- Closes the lower edge of a round robot's shell beside a drive wheel.
- Datum: the robot's vertical axis and the floor. The skirt's middle faces straight sideways.
- Shell panel above: inside radius 222 mm, lower edge 100 mm up, dipping to 80 mm over the wheel. The skirt is joined to its inside.
- Floor plate: underside 42 mm up, radius 194 mm, with M4 threads at radius 186 mm, 32 degrees either side of the middle.
- Neighbouring skirts begin 37 degrees either side of the middle.
- Tyre: 140 mm across, 44 mm wide, edges rounded 12 mm, centred at radius 184 mm and 70 mm up. It moves 10 mm up and down and up to 2 mm fore and aft.
- Keep within radius 225 mm and at least 35 mm off the floor.
- Meets shoes, sills and disinfectant wipes.
- 300 a year.

The skirt has to join an upright shell to a level plate and still let a tyre through. A 2 mm ABS sheet, vacuum-formed as part of a round pan and then routed, gives both faces in one piece.

The rim has a radius of 221.9 mm, which leaves 0.1 mm for glue at its top edge, and runs up to 114 mm, so it laps at least 14 mm behind the panel. Below, the wall leans in to 219 mm, and that draft frees it from the mould. It also widens the joint downward, to 0.8 mm at the panel's edge and 1.7 mm where the panel dips over the wheel, so the glue must be a gap-filling one, and fill the joint down to that edge. The wall then slopes under to a flat flange whose top meets the plate at 42 mm. The slope leads the skirt over things on the floor.

The tyre's opening is 144 by 48 mm, 2 mm clear all round. Its corners are rounded 14 mm and reach a radius of 216.5 mm, just inside the wall, so the wall runs past the wheel unbroken. Each end stands back about half a millimetre from the seam.

The part in build123d (millimetres):

```python
"""Side skirt."""

import math
from build123d import *

CLEAR = {3: 3.4, 4: 4.5, 6: 6.6}
BASE_R, PANEL_T = 225, 3
SEAM_ANGLE, SEAM_GAP = 53, 0.12  # degrees from the front; degrees that each panel stands back from the seam
GLUE = 0.1
SKIRT_T, SKIRT_BOTTOM, SKIRT_KNEE, SKIRT_TOP = 2, 40, 53, 114
SKIRT_KNEE_R, SKIRT_FLAT_R, SKIRT_INNER_R, SKIRT_FILLET = 219, 197, 178, 6
SKIRT_RIM_R = BASE_R - PANEL_T - GLUE
SKIRT_DRAFT = (SKIRT_RIM_R - SKIRT_KNEE_R) / (SKIRT_TOP - SKIRT_KNEE)
SKIRT_SCREW_R, SKIRT_SCREW_FRONT, SKIRT_SCREW_SIDE = 186, 9, 32  # radius; degrees off each skirt's middle
FRONT_CASTOR, REAR_CASTOR = (147, 80), (-152, 70)  # as far out as they can swivel inside the skirt
CASTOR_SWEEP = 53
OPENING_R, OPENING_CORNER = 215.5, 9  # how far out the skirts' undersides are opened for the castors
HELPER_XS = (160, -183)
HELPER_D = 50  # wheel diameter
HELPER_HUB = 22  # room between the legs, the hub's length
HELPER_OPENING = (HELPER_D + 4, HELPER_HUB + 14)
WHEEL_R, WHEEL_W, WHEEL_Y, TYRE_EDGE = 70, 44, 184, 12


def polar(r, angle):
    return r * math.cos(math.radians(angle)), r * math.sin(math.radians(angle))


def either_side(middle, offsets):
    return [middle + side * a for a in offsets for side in (-1, 1)]


def both_sides(*points):
    return [(x, side * y) for x, y in points for side in (1, -1)]


SKIRT_SCREWS = [polar(SKIRT_SCREW_R, a) for middle, off in ((0, SKIRT_SCREW_FRONT), (90, SKIRT_SCREW_SIDE), (-90, SKIRT_SCREW_SIDE)) for a in either_side(middle, [off])]
CASTOR_AXES, HELPER_AXES = both_sides(FRONT_CASTOR, REAR_CASTOR), [(x, 0) for x in HELPER_XS]


def holes(points, d):
    with BuildSketch() as sketch:
        with Locations(*points):
            Circle(d / 2)
    return sketch.sketch


def wheel_openings():
    """What the floor and the skirts leave free for tyres and castors."""
    with BuildSketch() as openings:
        add(holes(CASTOR_AXES, 2 * (CASTOR_SWEEP - OPENING_CORNER)))
        Circle(OPENING_R - OPENING_CORNER, mode=Mode.INTERSECT)
        offset(amount=OPENING_CORNER)
        with GridLocations(0, 2 * WHEEL_Y, 1, 2):
            RectangleRounded(2 * WHEEL_R + 4, WHEEL_W + 4, TYRE_EDGE + 2)
        with Locations(*HELPER_AXES):
            RectangleRounded(*HELPER_OPENING, OPENING_CORNER)
    return openings.sketch


def skirt_radius(z):
    return SKIRT_RIM_R + SKIRT_DRAFT * (z - SKIRT_TOP)


def skirt_body(inset=0, top=SKIRT_TOP):
    """The pan from which the skirts are cut, solid; with inset, the room inside it."""
    slope = math.atan2(SKIRT_KNEE - SKIRT_BOTTOM, SKIRT_KNEE_R - SKIRT_FLAT_R)
    floor, knee = SKIRT_BOTTOM + inset, SKIRT_KNEE + inset * math.tan(math.pi / 4 - slope / 2)
    with BuildPart() as pan:
        with BuildSketch(Plane.XZ):
            with BuildLine():
                edge = (skirt_radius(top) - inset, top)
                FilletPolyline((0, floor), (SKIRT_FLAT_R - inset * math.tan(slope / 2), floor), (SKIRT_KNEE_R - inset, knee), edge, radius=SKIRT_FILLET - inset)
                Polyline(edge, (0, top), (0, floor))
            make_face()
        revolve(axis=Axis.Z)
    return pan.part.rotate(Axis.Z, 180)


def skirt_outline(middle, half_angle):
    """A skirt seen from above, turned so that its middle lies at +x."""
    with BuildSketch() as outline:
        Polygon((0, 0), polar(2 * BASE_R, SEAM_GAP - half_angle), polar(2 * BASE_R, half_angle - SEAM_GAP), align=None)
        Circle(SKIRT_INNER_R, mode=Mode.SUBTRACT)
        add(wheel_openings(), rotation=-middle, mode=Mode.SUBTRACT)
        add(holes(SKIRT_SCREWS, CLEAR[4]), rotation=-middle, mode=Mode.SUBTRACT)
    return outline.sketch


def side_skirt_outline():
    return skirt_outline(90, 90 - SEAM_ANGLE)


outline = side_skirt_outline()

with BuildPart() as part:
    add(skirt_body())
    add(skirt_body(SKIRT_T, SKIRT_TOP + 1), mode=Mode.SUBTRACT)
    extrude(outline, 2 * SKIRT_TOP, dir=(0, 0, 1), mode=Mode.INTERSECT)

result = part.part
```
